The fitter chooses this printed plate to suit the current transformer and slides it down into the meter from the top. Take the centre of the face on the plate's bed as origin, x right, y up, z forward.

The bed lies between a right rail at x = 29 and a left rail at x = -29.3. The left rail steps in at 45 degrees, from (-29.3, -8.7) to (-28.15, -9.85), and this step is the plate's stop. The entry slot is 59 × 3.8 mm and runs from z = -2.8 to 1. Above y = 24 the bed slopes back at 30 degrees, as far as z = -3.4. Once home, a soft cover presses on the top edge at y = 30.

The pointer passes at z = 1.6. Its crank turns about (15.5, -15.5) within a radius of 3.3, and an adjuster's shank turns about (20.5, -20.5) within 2.5; the plate must pass both on its way in. A mask, its back at z = 0.7, shows 55 mm square and hides x = 10.7 to 24.7 below y = -19.5, save for a slot that clears crank and shank; the end of this slot lies under the adjuster's 8.8 mm head. An AC coil works 20 mm behind. The plate must come out again with a small screwdriver. Quantity: 50,000 a year.

Steel so near the coil could disturb the reading, so I use aluminium 5052, 0.46 mm thick, stamped in a progressive die and painted.

The plate is 58 mm wide. Because it travels downward past the crank and the shank, its notch opens at the bottom edge. The notch runs from x = 11.9 to 23.5, so the mask's tab reaches 1.2 mm past both of its sides and, with the adjuster's head, hides them below y = -19.5. Above that, the notch's edge shows round the crank.

Below y = -9 the left edge is set back 1 mm, with a 45 degree shoulder. The shoulder lands on the rail's step, and the slope pushes the plate against the right rail, which takes out the side play.

The top edge is bent back into a lip that reaches 2.4 mm behind the bed plane. It stiffens the edge, gives the cover something to press on, and has a notch 12 mm wide where a screwdriver lifts the plate. The total of 2.9 mm passes the 3.8 mm slot.

The part in FreeCAD (millimetres):

```python
"""Scale plate."""

import math

import FreeCAD as App
import Part
from FreeCAD import Vector

TAB_W = 14
TAB_X = 17.7
PIVOT = 15.5
NOTCH_R = 3.6
SHEET = 0.46
SCALE = 58
SCALE_TOP = 30
KEY_W = 1
KEY_Y = -9

top, leg = SCALE_TOP - SHEET / 2, TAB_X + TAB_W / 2 - 1.2

# the section of a strip, bent with an inside radius of one thickness
x = -SCALE / 2
bend = Vector(x, SCALE_TOP - 2 * SHEET, -SHEET)
middle = Vector(0, SHEET, SHEET) * math.sqrt(0.5)
inside = Part.Arc(
    bend + Vector(0, 0, SHEET), bend + middle, bend + Vector(0, SHEET, 0)
).toShape()
outside = Part.Arc(
    bend + Vector(0, 2 * SHEET, 0), bend + middle * 2, bend + Vector(0, 0, 2 * SHEET)
).toShape()
lip = Part.makePolygon([
    bend + Vector(0, SHEET, 0),
    Vector(x, SCALE_TOP - SHEET, -2.4),
    Vector(x, SCALE_TOP, -2.4),
    bend + Vector(0, 2 * SHEET, 0),
])
flat = Part.makePolygon([
    bend + Vector(0, 0, 2 * SHEET),
    Vector(x, -SCALE / 2, SHEET),
    Vector(x, -SCALE / 2, 0),
    bend + Vector(0, 0, SHEET),
])
section = Part.Wire([inside] + lip.Edges + [outside] + flat.Edges)
scale_plate = Part.Face(section).extrude(Vector(SCALE, 0, 0))

# a small screwdriver goes in here and lifts the plate by its lip
scale_plate = scale_plate.cut(Part.makeBox(12, 1, 2.2, Vector(-6, top - 0.5, -3.5)))

# the notch opens downward, to pass the crank and the adjuster's shank
diagonal = NOTCH_R * math.sqrt(2)
start = Vector(PIVOT - NOTCH_R, -PIVOT, 0)
end = Vector(PIVOT + diagonal / 2, -PIVOT + diagonal / 2, 0)
arc = Part.Arc(start, Vector(PIVOT, -PIVOT + NOTCH_R, 0), end).toShape()
sides = Part.makePolygon([
    end,
    Vector(leg, diagonal - leg, 0),
    Vector(leg, -SCALE, 0),
    Vector(PIVOT - NOTCH_R, -SCALE, 0),
    start,
])
notch = Part.Face(Part.Wire([arc] + sides.Edges)).extrude(Vector(0, 0, SHEET))

# the left edge is set back, with a shoulder that sits on the left rail's step
key = Part.Face(Part.makePolygon([
    Vector(0, 0, 0),
    Vector(0, -SCALE, 0),
    Vector(KEY_W, -SCALE, 0),
    Vector(KEY_W, -KEY_W, 0),
    Vector(0, 0, 0),
])).extrude(Vector(0, 0, SHEET))
key.translate(Vector(-SCALE / 2, KEY_Y, 0))

scale_plate = scale_plate.cut(notch).cut(key)
corners = [
    e for e in scale_plate.Edges
    if e.BoundBox.YMax < -SCALE / 2 + 0.01 and e.BoundBox.ZLength > SHEET / 2
]
result = scale_plate.makeFillet(0.5, corners)
Part.show(result)
```
